- Holds a camera on the turning face of a hollow roll motor, with the lens looking through.
- Datum: roll axis and the motor's turning face; forward is positive.
- Motor: 50 mm across with a 1 mm chamfer round its turning face, 22 mm bore, four M3 threads on a 34 mm circle. Its screws have button heads 1.65 mm high.
- Camera: 56 mm square, 64 mm long, centred on the axis behind the motor. The lens is 19 mm across. A 1/4-20 thread is in its underside, 24 mm behind its front.
- Roll stops: two fixed lugs lie 18 to 20 mm ahead of the face and reach out to radius 30. Their flanks stand 4 mm off the radial lines at ±35 degrees.
- Load: 0.5 kg at 3 g; motor torque 0.2 N m.
- 25 a year.

Three faces at right angles suit bent sheet: one laser-cut blank, two bends and no tool. 5052-H32 takes a 2 mm inside radius at 2 mm thickness without cracking.

The upright has a 44 mm round head with four 3.4 mm holes. Its 22 mm opening leaves the lens 1.5 mm all round.

The foot is 22 mm wide and runs back 28 mm below the axis, under the camera, with a 6.6 mm hole for the camera screw. At 3 g, 15 N acts about 34 mm from the bend: 500 / 14.7 = 34 MPa, far below yield. The camera's front stays 2 mm off the upright, so its lower edge clears the bend. The gap also takes the motor screws' button heads; 3 mm cap heads would not fit.

At the top an 8 mm strip is bent forward over the motor at radius 26.5, which clears it by 1.5 mm; at the bend, which starts at radius 24.5, the motor's chamfer keeps only 0.35 mm. It reaches 20 mm ahead of the face and meets the lugs flat at ±35 degrees, with about 7 N.

The part in build123d (millimetres):

```python
"""Roll frame. The roll axis is y, forward is +y, and y = 0 is the upright's back: the motor's turning face lies at y = 2."""

import math
from build123d import *

M3_LOOSE = 3.4
CAMERA_BACK = -49
CAMERA_SIDE = 56
CAMERA_LENGTH = 64
TRIPOD_Y = CAMERA_BACK + 40
ROLL_LENGTH = 18
ROLL_PCD = 34
ANGLE_THICK, ANGLE_BEND, ANGLE_HEAD, ANGLE_HOLE, ANGLE_WIDTH = 2, 2, 44, 22, 22
ROLL_FACE = CAMERA_BACK + CAMERA_LENGTH + ANGLE_BEND + ANGLE_THICK
FRAME_START = TRIPOD_Y - 10
ROLL_TAB = (8, 26.5)
TOP = (Align.CENTER, Align.CENTER, Align.MAX)


def polar(radius, angle, across=0.0):
    c, s = math.cos(math.radians(angle)), math.sin(math.radians(angle))
    return radius * c - across * s, radius * s + across * c


ROLL_HOLES = [polar(ROLL_PCD / 2, 45 + 90 * k) for k in range(4)]


def drilled(points, diameter):
    with Locations(*points):
        Circle(diameter / 2, mode=Mode.SUBTRACT)


def corners_at(sketch, points):
    return [v for v in sketch.vertices() if any(math.dist((v.X, v.Y), p) < 0.01 for p in points)]


def motor_face(width):
    """The upright leg of an angle, round the roll axis."""
    with BuildSketch() as sketch:
        Circle(ANGLE_HEAD / 2)
        Rectangle(width, 2 * ANGLE_HEAD, align=(Align.CENTER, Align.MAX))
        fillet([v for v in sketch.vertices() if -ANGLE_HEAD / 2 < v.Y < -1], 4)
        drilled([(0, 0)], ANGLE_HOLE)
        drilled(ROLL_HOLES, M3_LOOSE)
    return sketch.sketch


def frame_face():
    """With the strip that is bent over the motor as the stop tab."""
    with BuildSketch() as sketch:
        add(motor_face(ANGLE_WIDTH))
        with Locations((0, ROLL_PCD / 2)):
            Rectangle(ROLL_TAB[0], ANGLE_HEAD, align=(Align.CENTER, Align.MIN))
    return sketch.sketch


def bent_angle(face, drop, reach, holes=(), lip=None):
    """An angle of sheet: its foot lies `drop` under the origin and runs `reach` along -y. A `lip` (rise, reach) is bent the other way at its top."""
    t = ANGLE_THICK
    top = [(t, lip[0]), (t + lip[1], lip[0]), (t + lip[1], lip[0] + t), (0, lip[0] + t)] if lip else [(t, ANGLE_HEAD), (0, ANGLE_HEAD)]
    with BuildPart() as angle:
        with BuildSketch(Plane.YZ) as section:
            Polygon((0, -drop), (-reach, -drop), (-reach, -drop - t), (t, -drop - t), *top, align=None)
            fillet(corners_at(section, [(0, -drop), *top[:1] * bool(lip)]), ANGLE_BEND)
            fillet(corners_at(section, [(t, -drop - t), *top[-1:] * bool(lip)]), ANGLE_BEND + t)
        extrude(amount=ANGLE_HEAD, both=True)
        with BuildSketch(Plane.XZ):
            add(face)
        extrude(amount=2 * ANGLE_HEAD, both=True, mode=Mode.INTERSECT)
        for x, y, diameter in holes:
            with Locations((x, y, -drop)):
                Cylinder(diameter / 2, t, align=TOP, mode=Mode.SUBTRACT)
    return angle.part


FRAME_Y = ROLL_FACE - ANGLE_THICK
FRAME = dict(drop=CAMERA_SIDE / 2, reach=FRAME_Y - FRAME_START, holes=[(0, TRIPOD_Y - FRAME_Y, 6.6)], lip=(ROLL_TAB[1], ROLL_LENGTH + ANGLE_THICK))

result = bent_angle(frame_face(), **FRAME)
```
